- Seals the bottom cover of a robot's base against water jets and dust (IP65).
- Upper face: a milled ring on an iron casting, Ø298 inside, in a recess of Ø335.
- Lower face: a flat aluminium cover, Ø334 and 3 mm thick.
- Twelve M5 screws on a 316 mm circle, the first at 15°, pass through the joint. They draw the cover up to 1.0 mm from the casting.
- Grease may drip on it from inside.
- The cover comes off for work on the cables, and the gasket should survive that.
- 1,000 a year.

Grease inside and water outside point to nitrile rubber. Solid sheet of 1.2 mm in a 1.0 mm gap is squeezed by 17%, enough to follow milled and rolled faces. But solid rubber takes at least 1 MPa for that, or 18 N on each millimetre of the 18 mm band. Between screws 82 mm apart, the edge of a 3 mm aluminium cover, taken as a strip 36 mm wide, then bows by 18 × 82⁴ / (384 × 70,000 × 81) = 0.37 mm. That's more than the 0.2 mm of squeeze, so solid sheet can leak midway between the screws.

The gasket is therefore soft closed-cell nitrile sponge, 1.5 mm thick. Its holes are 10.5 mm, and each takes an M5 washer, 10 mm across and 1.0 mm thick, to hold the gap. Squeezed by 33%, or 0.5 mm, the sponge presses with about 0.1 MPa and bows the cover by only 0.04 mm. The twelve washers must still be added to the base's parts list. They are laid in the holes as the cover goes on.

The ring uses the whole land, from Ø298 to Ø334. That leaves 0.5 mm all round in the recess, so it drops in without catching. The screw circle runs along the middle of the band, with 3.75 mm of sponge on either side of each 10.5 mm hole. Water that creeps along a thread still has sponge between it and the inside.

It's cut in one stroke on a steel-rule die. A liquid sealant would save the die, but would have to be scraped off each time the cover is opened.

CAD program (build123d, mm):

```python
"""Base gasket."""

import math
from typing import NamedTuple
from build123d import *

class Holes(NamedTuple):
    """A pattern of holes under a face. kind: through, blind, reamed or tapped, the last two blind or through (a jig reams to the point); sink: a counterbore's diameter and depth; fine: the pitch, if it isn't the coarse one."""
    face: Plane
    at: list
    d: float
    depth: float
    kind: str = "through"
    sink: tuple = ()
    fine: float = 0

    @property
    def pitch(self):
        return self.fine or PITCH[self.d]


def polar(r, angle):
    return r * math.cos(math.radians(angle)), r * math.sin(math.radians(angle))


def circle_of(count, pcd, first=0):
    return [polar(pcd / 2, first + k * 360 / count) for k in range(count)]


def facing(way, x=0, y=0, z=0, spin=0):
    """A face at (x, y, z) that looks along an axis. Its own x is the link's x, or y on faces that look along x."""
    normal = [float(way[0] + "1") * (way[1] == axis) for axis in "XYZ"]
    return Plane(Plane((x, y, z), (0, 1, 0) if way[1] == "X" else (1, 0, 0), normal).location * Rot(0, 0, spin))


PITCH = {3: 0.5, 4: 0.7, 5: 0.8, 6: 1, 8: 1.25, 10: 1.5, 12: 1.75, 16: 2}
FOAM_T = 1.5  # closed-cell nitrile sponge, squeezed 33% in a gap of 1
WASHER_HOLE = 10.5  # round each screw lies an M5 washer, 10 across and 1 thick, which holds the gap
BASE_COVER_D = 334
BASE_COVER_Z = 10
BASE_LAND_D = 298
BASE_COVER_HOLES = Holes(facing("-Z", z=BASE_COVER_Z), circle_of(12, 316, 15), 5, 9, "tapped")


def cut_holes(points, d):
    with Locations(*points):
        Circle(d / 2, mode=Mode.SUBTRACT)


d = BASE_COVER_D
holes = BASE_COVER_HOLES
eye = BASE_LAND_D
thickness = FOAM_T

with BuildPart() as cover:
    with BuildSketch():
        Circle(d / 2)
        cut_holes(holes.at, WASHER_HOLE)
        if eye:
            cut_holes([(0, 0)], eye)
    extrude(amount=thickness)

result = cover.part
```
